We need a spring that throws a locking button out through the wall of a crutch tube. It lives in the tube's 16 mm bore, and the button is all that locates it.

Measure from the tube's end. The button's centre is at 40 mm in one tube and 45 mm in the other. The button is 7.5 mm across with a 3 mm stem, which gets fixed to the spring. The button's shoulder must rest 6.2 to 6.3 mm off the tube's axis when it is out, and must be able to move in by 6.4 mm. A stop blade occupies the wall opposite the button as far as 45.5 mm. Beyond the button the bore is free for at least 60 mm.

A weak thumb works it, so 20 N is the limit. It carries no body weight. Moisture gets in. Quantity: 120,000 yearly.

A coil spring under the button would need a seat on the opposite wall, where the stop blade is. A V of flat strip lies along the bore and needs no seat. It is pierced and folded from spring steel, 0.61 × 10 mm, then zinc plated and baked.

The width sets the button's rest position. The strip's edges touch the 16 mm bore √(8² − 5²) = 6.25 mm from the axis, as asked, so the bore itself is the outward stop.

One arm runs 35 mm from the button to the fold, with a 5 mm toe on the other side. The return arm is 28 mm long and ends on the opposite wall 8 mm beyond the button's centre. In the shorter case that is at 48 mm, 2.5 mm clear of the blade. The fold's inside radius is 2.5 mm, four thicknesses, so the hard strip doesn't crack.

Seated, the V stands at 13 degrees. It is formed 12 degrees wider than that, at 25 degrees, for preload. The thumb force is to be measured. A 3.1 mm hole takes the stem.

CAD program (CadQuery, mm):

```python
"""Button spring, as seated in the tube.

The origin is on the button's axis, at the strip's outer face;
x runs along the bore, away from the tube's end, and z outward with the button.
"""

import math
import cadquery as cq

INNER_D = 19
INNER_WALL = 1.5
INNER_BORE = INNER_D - 2 * INNER_WALL
STAKE_HOLE = 3.1
STRIP_T, STRIP_W, STRIP_R = 0.61, 10, 2.5
SPRING_ARM = 35
SPRING_TOE = 5
SPRING_OPEN = 13
SEAT = math.sqrt(INNER_BORE**2 - STRIP_W**2) / 2  # the strip's edges lie on the bore
FOLD_R = STRIP_R + STRIP_T
SPRING_BACK = (2 * SEAT - FOLD_R * (1 + math.cos(math.radians(SPRING_OPEN)))) / math.sin(math.radians(SPRING_OPEN))


def fold_point(radius, angle):
    """Point on the fold, at an angle about its centre."""
    a = math.radians(angle)
    return (SPRING_ARM + radius * math.cos(a), -FOLD_R + radius * math.sin(a))


spring = (
    cq.Workplane("XZ")
    .moveTo(-SPRING_TOE, 0)
    .lineTo(SPRING_ARM, 0)
    .threePointArc(fold_point(FOLD_R, SPRING_OPEN / 2), fold_point(FOLD_R, SPRING_OPEN - 90))
    .polarLine(SPRING_BACK, 180 + SPRING_OPEN)
    .polarLine(STRIP_T, 90 + SPRING_OPEN)
    .polarLine(SPRING_BACK, SPRING_OPEN)
    .threePointArc(fold_point(STRIP_R, SPRING_OPEN / 2), (SPRING_ARM, -STRIP_T))
    .lineTo(-SPRING_TOE, -STRIP_T)
    .close()
    .extrude(STRIP_W / 2, both=True)
)
stake_hole = cq.Workplane("XY").circle(STAKE_HOLE / 2).extrude(2 * STRIP_T, both=True)

result = spring.cut(stake_hole)
```
